- A short shaft in a robot's wrist that links a mitre gear in grease with a toothed pulley in a dry case. Two per robot, 800 a year.
- Datum: the point where the mitre gears' axes meet.
- Mitre gear: 10 mm bore, 3 mm key, its back at 27 mm, then a 0.5 mm shim.
- One double-row ball bearing, 17 x 40 x 17.5 mm, from 35 to 52.5 mm, carries the shaft alone.
- The lip seal for 17 mm runs between 56 and 63 mm.
- Pulley: 14 mm bore, 5 mm key, from 64.5 to 84 mm. The case's cover lies at 92 mm.
- Torque 4.9 N m peak, 4,700 rpm, both directions.
- The gear is fitted first; bearing, seal and pulley follow from the pulley's side.

Since everything but the gear goes on from the pulley's side, the diameters fall that way: a 21 mm collar, 17 mm for the bearing, just under 17 mm for the seal, and 14 mm for the pulley. The collar stops the bearing on one face and the gear's shim on the other, so the shim sets the mesh.

The weakest place is the 10 mm end under the gear. With the key seat 8.2 mm are left, and 4.9 N m gives 16 x 4,900 / (π x 8.2³) = 45 MPa of twist. The gear overhangs too: its 20 teeth of module 1.5 are pushed sideways at a mean radius of 12.9 mm, and as far from the datum, with 4,900 / 12.9 = 380 N. At the collar, 14.6 mm further on, that is 380 x 14.6 = 5,550 N mm, and 32 x 5,550 / (π x 8.2³) = 103 MPa of bending, even if the key seat reached that far. Together they make √(103² + 3 x 45²) = 129 MPa, and the bending reverses at every turn. Quenched and tempered 42CrMo4 bears that both ways, with a fatigue limit of some 200 MPa even beside a key seat, and its seal land can be hardened against the lip at 4,700 rpm. The shaft is turned in two chuckings, and bearing seat and land are ground.

A cone from 17 to 15.6 mm ahead of the land opens the lip gently. For the same reason the pulley's key goes in after the seal. A circlip groove at 84 mm keeps the pulley on, and the shaft ends at 88 mm, 4 mm below the cover.

The part in build123d (millimetres):

```python
"""Cross shaft."""

from typing import NamedTuple
from build123d import *

X = Vector(1, 0, 0)
Y = Vector(0, 1, 0)


def facing(way, x=0, y=0, z=0):
    """The plane through a point that looks that way."""
    return Plane((x, y, z), x_dir=Y if way.X else X, z_dir=way)


class Key(NamedTuple):
    width: int
    length: int
    sunk: float


class Ground(float):
    """A diameter that is ground to size."""


LEAD = 0.5
SLIP = 0.04
BOND = 0.03
K5 = 0.01  # on the ground seat of a bearing
KEY3, KEY4, KEY4_LONG, KEY5 = Key(3, 10, 1.8), Key(4, 10, 2), Key(4, 18, 2), Key(5, 14, 3)  # DIN 6885
FOREARM = 1025
BELT_LIFT = 4.5
TUBE_END = 29.94
SHAFT_END = 15.94
TUBE_FROM = -75
TUBE_TO = FOREARM - 171
SHAFT_KEYS = (-88, FOREARM - 157)
TUBE_GAP = 25
TUBE_KEY = 16
HALF_TUBE = (TUBE_TO - TUBE_FROM - TUBE_GAP) / 2
BELT_FLOOR = 63
CROSS_BEARING_Y, CROSS_BEARING_W = 35, 17.5
SHIM = 0.5  # behind each mitre gear; picked on the bench for 0.05 to 0.15 of backlash before the gear is bonded
SMALL_MITRE = (1.5, 20, 6, 27, 10, KEY3)
FEATURES = []


def noted(kind, **sizes):
    """Keeps a machined feature's sizes for the piece's program."""
    FEATURES.append({"kind": kind, **sizes})


def spun(outline, plane=Plane.XY, at=((0, 0),), mode=Mode.ADD):
    """Revolves (radius, height) corners about the plane's normal."""
    solid = Solid.revolve(Face(Wire.make_polygon([(r, 0, z) for r, z in outline])), 360, Axis.Z)
    add([solid.moved(plane.location * Pos(*point)) for point in at], mode=mode)


def rod(plane, d, start, end, at=((0, 0),), bore=0, mode=Mode.ADD):
    spun([(bore / 2, start), (d / 2, start), (d / 2, end), (bore / 2, end)], plane, at, mode)


def stepped(start, steps, way):
    """Corners of a turned contour from (diameter, end) steps; a pair of diameters is a cone. Edges that stand out are chamfered."""
    corners = []
    for d, end in steps:
        d0, d1 = d if isinstance(d, tuple) else (d, d)
        corners += [c for c in ((d0 / 2, start), (d1 / 2, end)) if c not in corners[-1:]]
        start = end
    ends = [(corners[0][0] - way * 9, corners[0][1]), *corners, (corners[-1][0] - way * 9, start)]
    out = []
    for before, (r, z), after in zip(ends, corners, ends[2:]):
        if not r:
            out.append((r, z))
        elif before[1] == z and way * (r - before[0]) >= 1.4 and after[0] == r and after[1] - z > 1.2:
            out += [(r - way * LEAD, z), (r, z + LEAD)]
        elif after[1] == z and way * (r - after[0]) >= 1.4 and before[0] == r and z - before[1] > 1.2:
            out += [(r, z - LEAD), (r - way * LEAD, z)]
        else:
            out.append((r, z))
    return out


def turned(start, outside, inside=()):
    """A piece of the lathe along z."""
    outer = stepped(start, outside, 1)
    inner = stepped(start, inside, -1) if inside else [(0, start), (0, outer[-1][1])]
    spun(outer + inner[::-1])
    noted("turn", outer=outer, inner=inner)
    for steps, corners in ((outside, outer), (inside, inner)):
        for d in (d for d, _ in steps if isinstance(d, Ground)):
            on = [k for k, (r, _) in enumerate(corners) if r == d / 2]
            noted("grind", d=d, start=corners[max(on[0] - 1, 0)][1], end=corners[min(on[-1] + 1, len(corners) - 1)][1], inside=corners is inner)


def grooved(d, start, width, inside=False):
    """A groove for an O-ring, or for a circlip to DIN 471 or, inside, DIN 472."""
    rod(Plane.XY, d if inside else d + 12, start, start + width, bore=0 if inside else d, mode=Mode.SUBTRACT)
    noted("groove", d=d, start=start, width=width, inside=inside)


def key_seat(key, d, z):
    with BuildSketch(facing(X, d / 2 - key.sunk, 0, z)) as seat:
        SlotOverall(key.length, key.width, rotation=90)
    extrude(seat.sketch, amount=key.sunk + 1, mode=Mode.SUBTRACT)
    noted("key seat", key=key, d=d, z=z)


PULLEY_SEAT, PULLEY_START, PULLEY_END = 14, BELT_FLOOR + BELT_LIFT - 3, 84
SEATS = {"roll pinion shaft": [(KEY5, 16 - SLIP, -94), (KEY5, 16 - SLIP, -12)], "roll shaft": [(KEY4, 50 - BOND, -90), (KEY4_LONG, 48 - BOND, 188)], "bend hub": [(KEY4, 50 - BOND, -109.5)],
         "bend tube": [(KEY4_LONG, TUBE_END, x) for x in (TUBE_KEY, HALF_TUBE - TUBE_KEY)], "flange shaft": [(KEY5, SHAFT_END, x) for x in SHAFT_KEYS],
         "bend pinion shaft": [(KEY4, 30 - BOND, -34)], "flange pinion shaft": [(KEY5, 16 - SLIP, -133), (KEY3, 10 - BOND, -20)], "bend cross shaft": [(KEY4, 30 - BOND, 33), (KEY4, 12 - BOND, 90)],
         "cross shaft": [(KEY3, 10 - BOND, 20), (KEY5, PULLEY_SEAT - SLIP, 74)], "flange input shaft": [(KEY3, 10 - BOND, 20), (KEY5, 16 - BOND, 49)]}


def key_seats(shaft):
    for seat in SEATS[shaft]:
        key_seat(*seat)


def behind(mitre):
    """How far from a mitre gear's apex its shim's shoulder stands."""
    return mitre[3] + SHIM


with BuildPart() as shaft:
    seat_end, land = CROSS_BEARING_Y + CROSS_BEARING_W, 17 - SLIP
    turned(13, [(10 - BOND, behind(SMALL_MITRE)), (21, CROSS_BEARING_Y), (Ground(17 + K5), seat_end), ((17 + K5, land), seat_end + 1), (Ground(land), PULLEY_START - 2), ((land, 15.6), PULLEY_START), (PULLEY_SEAT - SLIP, 88)])
    grooved(13.4, PULLEY_END, 1.3)
    key_seats("cross shaft")

result = shaft.part
```
